The operator of a 3-tonne hoist pulls an endless chain (5 mm wire, 25 mm pitch, 17.5 mm wide) over this wheel, which must turn 19 N m into no more than 400 N of pull, also when the chain comes in at a slant. It runs on a 29.92 mm journal and is gripped with 1.8 kN between two friction rings of 31 to 64 mm diameter, slipping at about 27 N m; the chain's plane lies 17 mm outward from the inner ring's face, and on the outer side the clutch's springs and nut take up 64 mm of diameter and 22 mm of length. A fixed band of 67 mm inner radius, reaching from 2.5 mm behind that ring face to 37.5 mm in front of it, arches over the wheel, and the chain must not get caught between the two; the hoist hangs in dusty, damp sheds, and 3,000 wheels are needed a year.

The pull sets the number of pockets. Six pass 300 mm of chain a turn and would need 19 N m / 47.7 mm = 398 N, with nothing in hand. Seven pass 350 mm and need 341 N. With eight, the upright links would stand out to 72 mm and hit the band at 67.

The rim is 126 mm across. That leaves 4 mm under the band, less than the 5 mm wire, so the chain can't climb out and wedge there.

Flat links lie in pockets and upright links in a 7 mm groove. Each pocket has 1.3 mm of play round the link for the scatter of a casting. Its ends flare by 38 degrees and then 46, so that links swing in and out freely.

Such pockets can't be turned, so the wheel is sand-cast in iron, with a ring core for the rim. Bore and friction faces are then turned. The web is 7 mm thick and sits at the inner side. The 78 mm cup beside it takes the clutch's springs and nut within the wheel's 34 mm width.

CAD program (CadQuery, mm):

```python
"""Hand wheel. The origin is on the axis in the chain's plane, 17 mm outward from the inner friction ring's face; +Z points outward."""

from math import cos, hypot, pi, radians, sin, sqrt, tan
import cadquery as cq

PLAY = 0.2
HAND_CHAIN = (5, 25, 17.5)
WHEEL_POCKETS = 7
WHEEL_FORM = (38, 46, 1.3)
POCKET_KNEE, WALL_FLARE, LINK_PLAY = 2, 6, 0.5
SEAT_D = 30
HAND_WHEEL_D = 126
HAND_WHEEL_W = 34
CUP_D = 78
WEB_T = 7


def pitch_radius(chain, pockets):
    """Of the circle through the joints between the links."""
    wire, pitch, _ = chain
    return hypot(pitch / sin(pi / 2 / pockets), wire / cos(pi / 2 / pockets)) / 2


def pocket(chain, pockets, form, rim_d):
    """Room for one flat link, open toward +X; its ends flare so that the link swings in and out."""
    (wire, pitch, width), (flare, tip_flare, play) = chain, form
    floor = sqrt(pitch_radius(chain, pockets) ** 2 - (pitch + wire) ** 2 / 4) - wire / 2 - PLAY
    length = pitch + wire + wire * tan(radians(45 - flare / 2)) + 2 * play
    room = cq.Workplane("YZ")
    for rise in (0, POCKET_KNEE, rim_d / 2 + 2 - floor):
        spread = min(rise, POCKET_KNEE) * tan(radians(flare)) + max(rise - POCKET_KNEE, 0) * tan(radians(tip_flare))
        room = room.copyWorkplane(cq.Workplane("YZ", origin=(floor + rise, 0, 0))).slot2D(
            length + 2 * spread, width + 2 * play + 2 * rise * tan(radians(WALL_FLARE))
        )
    return room.loft(ruled=True)


def groove(chain, pockets):
    """Root diameter and width of the groove for the upright links."""
    wire, pitch, width = chain
    return int(sqrt(4 * pitch_radius(chain, pockets) ** 2 - (pitch - wire) ** 2) - width - 2 * LINK_PLAY), round(wire + 2)


def chain_wheel(chain, pockets, form, rim_d, width):
    root_d, groove_w = groove(chain, pockets)
    ring = (
        cq.Workplane("XZ")
        .pushPoints([(rim_d / 2 + 1, 0)])
        .slot2D(rim_d + 2 - root_d, groove_w)
        .revolve(360, (0, 0, 0), (0, 1, 0))
    )
    wheel = cq.Workplane("XY").cylinder(width, rim_d / 2).cut(ring)
    room = pocket(chain, pockets, form, rim_d)
    for i in range(pockets):
        wheel = wheel.cut(room.rotate((0, 0, 0), (0, 0, 1), (180 + 360 * i) / pockets))
    return wheel


result = (
    chain_wheel(HAND_CHAIN, WHEEL_POCKETS, WHEEL_FORM, HAND_WHEEL_D, HAND_WHEEL_W)
    .faces(">Z")
    .workplane(origin=(0, 0, 0))
    .cboreHole(SEAT_D, CUP_D, HAND_WHEEL_W - WEB_T)
)
```
